- Closes the service opening at the rear of a haul truck's axle housing. Mechanics open it to reach motor cables and hoses.
- It lies on the flat end of a rectangular steel frame, 640 × 384 mm outside with 50 mm corners; the opening is 590 × 334 mm with 25 mm corners.
- Datum: the middle of the opening. The frame has four M12 threads at ±200 mm along and ±179.5 mm across.
- Cooling air flows inside at slight overpressure. Outside there are mud, washing water and stones from the tyres.
- One person should be able to lift it off.
- Needed: 100 a year.

This is a flat lid, so it is cut from 6.35 mm S355 plate in one operation, outline and holes together. The plate resists stones and weighs about 13 kg, which one person can lift.

At 660 × 404 mm it stands 10 mm over the frame on every side. The 60 mm corners follow the frame's 50 mm corners at the same distance, so the overhang is even all round and gives a grip for prising the lid off.

Four 13.5 mm holes meet the M12 threads. Their 1.5 mm of play covers the scatter of a welded frame, so any lid fits any axle.

Laid bare on a welded frame, with up to 400 mm between bolts, the lid would let cooling air out and washing water in to the motor cables. So it is set in a 5 mm bead of silicone sealant, of the neutral-curing kind, which doesn't attack steel or copper. The bead goes all round the frame's end and passes inside the bolts, so that no water gets in by their holes. After each opening the old sealant is scraped off both faces and a fresh bead is laid.

The model, in build123d:

```python
"""Hatch cover. z points out of the opening and starts at the middle of the axle; the frame's end, on which the lid lies, is at z = 680."""

import math
from build123d import *

Z = Vector(0, 0, 1)
T6 = 6.35
CLEAR = {6: 6.6, 12: 13.5, 16: 17.5, 20: 22, 24: 26, 30: 33, 36: 39}  # clearance holes; a hole of a bolt's own size is tapped
COAMING_R = (560, 680)
HATCH_BOLTS = [(u, v) for u in (-200, 200) for v in (-179.5, 179.5)]


class Via(tuple):
    """A point through which an outline runs as an arc."""


def filleted(points):
    """The points of an outline, each corner that has a third value rounded to that radius."""
    out = []
    for k, point in enumerate(points):
        if len(point) == 2:
            out.append(point)
            continue
        corner = Vector(*point[:2])
        a, b = ((Vector(*points[i % len(points)][:2]) - corner).normalized() for i in (k - 1, k + 1))
        half = math.radians(a.get_angle(b) / 2)
        reach, middle = point[2] / math.tan(half), corner + (a + b).normalized() * (point[2] / math.sin(half) - point[2])
        out += [tuple(corner + a * reach)[:2], Via(tuple(middle)[:2]), tuple(corner + b * reach)[:2]]
    return out


def line(points):
    points = filleted(points)
    with BuildLine() as path:
        for k in range(1, len(points)):
            if isinstance(points[k], Via):
                ThreePointArc(*map(tuple, points[k - 1:k + 2]))
            elif not isinstance(points[k - 1], Via) and math.dist(points[k - 1], points[k]) > 1e-6:
                Line(points[k - 1], points[k])
    return Wire(path.edges())


def shape(outline):
    """The face inside an outline: a list of points, or a circle's diameter."""
    if not isinstance(outline, list):
        return Face(Wire.make_circle(outline / 2))
    points = filleted(outline)
    face = Face(line(points + points[:1]))
    return face if face.normal_at().Z > 0 else -face


def rect(u0, u1, v0, v1, r=0):
    return [(u, v, r) if r else (u, v) for u, v in ((u0, v0), (u1, v0), (u1, v1), (u0, v1))]


def sized(spots, d):
    return [(*spot[:2], d) for spot in spots]


def plate(plane, outline, t, holes=(), windows=(), within=None):
    """A flat piece about its own middle, laid on a plane."""
    with BuildSketch() as blank:
        add(shape(outline))
        if within:
            add(shape(within), mode=Mode.INTERSECT)
        if windows:
            add([shape(window) for window in windows], mode=Mode.SUBTRACT)
        for d in {hole[2] for hole in holes}:
            with Locations(*[hole[:2] for hole in holes if hole[2] == d]):
                Circle(d / 2, mode=Mode.SUBTRACT)
    middle = blank.sketch.bounding_box().center()
    with BuildPart() as piece:
        extrude(blank.face().moved(Pos(-middle)), amount=t, dir=Z)
    return plane.location * Pos(middle) * piece.part


outline = rect(-330, 330, -202, 202, 60)
t = T6
holes = sized(HATCH_BOLTS, CLEAR[12])
windows = ()
z = COAMING_R[1]

# set in a bead of silicone sealant, which passes inside the bolts
result = plate(Plane.XY.offset(z), outline, t, holes, windows)
```
